This is the seal on the plunger of a 250 microlitre glass syringe. The bore is 2.3 mm, held within 0.005. The plunger is a steel rod 2 mm across that ends in a stud 1.3 across and 3.3 long, with a waist of 0.9 between 0.5 and 1.4 above the rod's shoulder.

The seal must cover the stud, since the liquid may touch neither metal nor rubber. It moves at up to 30 mm/s, dry at times, and holds 3 bar when pushing and some suction when drawing. It must not shift on the stud, because every hundredth of a millimetre is volume. At the top of its stroke the syringe's roof is 5 mm above the rod's shoulder, and the carriage may overrun by 0.5. One per instrument, 1,000 a year.

PTFE meets the liquid's demands and runs dry on glass. At this size an O-ring would not fit under it, so the seal's own squeeze must do the work.

I turn a cap 4 mm long with a blind hole of 1.3 that fits the stud. Its land, from 1.7 to 3.3 above the shoulder, is 2.36 across, so the glass squeezes it by 0.06, which is 2.6 per cent of the bore. The wall there is only 0.53 thick and has steel behind it, so it gives 0.03 on each side, or 5.7 per cent of its thickness. PTFE creeps when it is free to move, and a thin wall on steel has little room to.

Below the land the skirt is 2.26 and guides the tip without rubbing hard. The nose tapers to 2.0, leads the tip into the glass, and clears the roof by 0.5 at overrun.

Once the cap is on, its lower wall is swaged into the stud's waist, which holds it both ways under push and suction. Filling the waist draws the skirt in to about 2.06 across between 0.5 and 1.4 above the shoulder; the foot below stays 2.26 and still guides.

The part in FreeCAD (millimetres):

```python
"""Sample tip, nose up; the rod's shoulder lies at z = 193.

The hole is drawn as swaged into the stud's waist, the outside as turned.
"""

import FreeCAD as App
import Part
from FreeCAD import Vector

HOME_GAP = 1
SMALL_BORE = 2.3
SMALL_TOP = 198
NEEDLE_TIP = 4
NEEDLE_STUD = 1.3


def half_section(points):
    """A closed half section from (diameter, z) corners."""
    corners = [Vector(d / 2, 0, z) for d, z in points]
    return Part.Face(Part.makePolygon([*corners, corners[0]]))


def stud(d, waist, foot, low, neck):
    # the foot of a plunger's stud, with the waist into which its tip is swaged
    return [(d, foot), (d, foot + low), (waist, foot + low), (waist, foot + neck), (d, foot + neck)]


def tip_section(profile, hole):
    """Section of a tip, from its outside and its blind hole."""
    return half_section([*profile, (0, profile[-1][1]), (0, hole[-1][1]), *reversed(hole)])


def swaged_tip(profile, hole, on):
    """Section of a tip whose hole is closed into the waist of this stud."""
    return tip_section(profile, [*hole[:-1], *on[1:5], hole[-1]])


NEEDLE_TOP, NEEDLE_SEAT = SMALL_TOP - HOME_GAP - NEEDLE_TIP, 3.3
SMALL_STUD = stud(NEEDLE_STUD, NEEDLE_STUD - 0.4, NEEDLE_TOP, 0.5, 1.4)
SMALL_TIP_D, SMALL_TIP_SKIRT = SMALL_BORE + 0.06, SMALL_BORE - 0.04  # the land is a thin skin on the steel stud; the glass squeezes its wall by 5.7 per cent
SMALL_TIP_PROFILE = [(SMALL_TIP_SKIRT, NEEDLE_TOP), (SMALL_TIP_SKIRT, NEEDLE_TOP + 1.4), (SMALL_TIP_D, NEEDLE_TOP + 1.7), (SMALL_TIP_D, NEEDLE_TOP + NEEDLE_SEAT), (SMALL_BORE - 0.3, NEEDLE_TOP + NEEDLE_TIP)]
SMALL_TIP_HOLE = [(NEEDLE_STUD, NEEDLE_TOP), (NEEDLE_STUD, NEEDLE_TOP + NEEDLE_SEAT)]

tip = swaged_tip(SMALL_TIP_PROFILE, SMALL_TIP_HOLE, SMALL_STUD).revolve(Vector(0, 0, 0), Vector(0, 0, 1), 360)

result = tip
Part.show(result)
```
